Wires cross a robot joint through its middle, where the motor shaft spins at 2,020 rpm round them. Design the tube that shields them and brings the output's rotation to an encoder at the back.

Heights from the output seam:
- 4 to 11: output flange, Ø19.98 bore, its first 1.5 mm a rounded mouth
- 11 to 28: hardened seal track, 20 × 25 × 17
- about 14: a seal in the spinning shaft runs on that track; its free lip is Ø24.1
- beyond: the shaft's bore is Ø29
- 134.5: underside of the encoder ring, M21 × 0.5 inside from 135.5 to 138, on a shim 0.1 to 1.5 thick, 0.8 as a rule
- 138.8 to 140.1: the same ring's Ø20 bore, which centres it on the tube
- 140.6 to 144.6: bearing 20 × 27 × 4

Track and flange go on first; then the tube enters through the seal, far end leading. The wires are a 6 mm bundle and a 2 mm pair, and twist by 360° each way. Quantity: 8,000 a year.

Track and bearing both have 20 mm bores, and the wires want all the room they can get. A 17 mm bore leaves 1.5 mm of wall at those ends. I turn the part from drawn 6061 tube, 139.1 mm long, the long side against a centre.

The foot is Ø20.02: a press fit of 0.02 in the track and 0.04 in the flange. A shoulder stops the track at 28.

The seal shapes the middle. The shank is Ø24, just under the free lip, so it slides through without touching, and clears the spinning shaft by 2.5 mm. A 15° cone then lifts the lip to Ø25.2, slightly above the track, so that the lip can't catch on the track's edge.

At 133.7 a shoulder carries the shim. The thread starts low enough for the thinnest one. The tip is Ø19.98, an easy fit in its bearing, and both mouths are rounded for the wires.

The model, in CadQuery:

```python
"""Large cable tube."""

import math
import cadquery as cq

RING_PLAY = 0.02
BREAK = 0.3
LIP_GRIP = 0.9
AIR_GAP = 0.5
TUBE_FIT, TUBE_MOUTH, SEAL_LEAD, SEAL_CREST = 0.02, 1.5, 15, 0.2  # cable tube: onto its thin end, the flange's bell mouth; its cone's angle, and how far it tops the seal's track
WASHER_T, STAR_T = 1, 2  # brake stack
OUTPUT_RING_T = 2.5
SHIM_T = 0.8
PLATE_T = 3
PILLAR_H = 8
BOARD_T = 1.6
CAP_LIFT = 0.5
READER_T = 1

gear_z, spline_w, roller_w, brim_w, hub_w = 11, 14, 25, 4, 7
stack, end_turns, coil_recess = 32, 8, 0
bearing_w = 7  # 6808
support_bore, support_w = 20, 4  # 6704
tube_bore, tube_d = 17, 25
track_w = 17  # IR 20 x 25 x 17

# The joint's stack, worked out along z from the output seam toward the lid
gear_top = gear_z + spline_w + roller_w + brim_w
web_z = gear_top + 1 + bearing_w
core_z = web_z - coil_recess + 1 + end_turns
ceiling = core_z + stack + end_turns + 1
brake_z = ceiling + bearing_w + 3.5
star_z = brake_z + 2 * WASHER_T
plate_z = star_z + STAR_T + 1
board_z = plate_z + PLATE_T + PILLAR_H
board_top = board_z + BOARD_T
ring_z = board_z - READER_T - AIR_GAP - OUTPUT_RING_T
track_top = gear_z + track_w
hub_thread = support_bore + 1

# Pressed through the seal's track into the output flange; its tip centres the encoder ring and runs in the cap's bearing.
# Its shank passes the seal without touching, and a cone lifts the lip onto the track.
start, end, foot = gear_z - hub_w + TUBE_MOUTH, board_top + CAP_LIFT + support_w, support_bore + TUBE_FIT
seat, tip = ring_z - SHIM_T, support_bore - RING_PLAY
nose = ring_z + 3.5  # end of the thread that draws the output encoder's ring onto its shim
crest, shank, cone = tube_d + SEAL_CREST, math.floor(tube_d - LIP_GRIP), track_top + 1.5
lead = (crest - shank) / 2 / math.tan(math.radians(SEAL_LEAD))


def rim(d, z):
    """Picks the circular edge of diameter d at height z."""
    return lambda e: e.geomType() == "CIRCLE" and abs(e.radius() - d / 2) < 1e-3 and abs(e.Center().z - z) < 1e-3


result = (
    cq.Workplane("XZ")
    .moveTo(tube_bore / 2, start)
    .lineTo(foot / 2, start)
    .lineTo(foot / 2, track_top)
    .lineTo(crest / 2, track_top)
    .lineTo(crest / 2, cone)
    .lineTo(shank / 2, cone + lead)
    .lineTo(shank / 2, seat)
    .lineTo(hub_thread / 2, seat)
    .lineTo(hub_thread / 2, nose)
    .lineTo(tip / 2, nose)
    .lineTo(tip / 2, end)
    .lineTo(tube_bore / 2, end)
    .close()
    .revolve(360, (0, 0, 0), (0, 1, 0))
    .edges().filter(rim(tube_bore, start)).fillet(0.6)
    .edges().filter(rim(tube_bore, end)).fillet(0.5)
    .edges().filter(rim(crest, cone)).fillet(3)
    .edges().filter(rim(foot, start)).chamfer(BREAK)
    .edges().filter(rim(shank, seat)).chamfer(0.1)
    .edges().filter(rim(hub_thread, nose)).chamfer(BREAK)
    .edges().filter(rim(tip, end)).chamfer(BREAK)
)
```
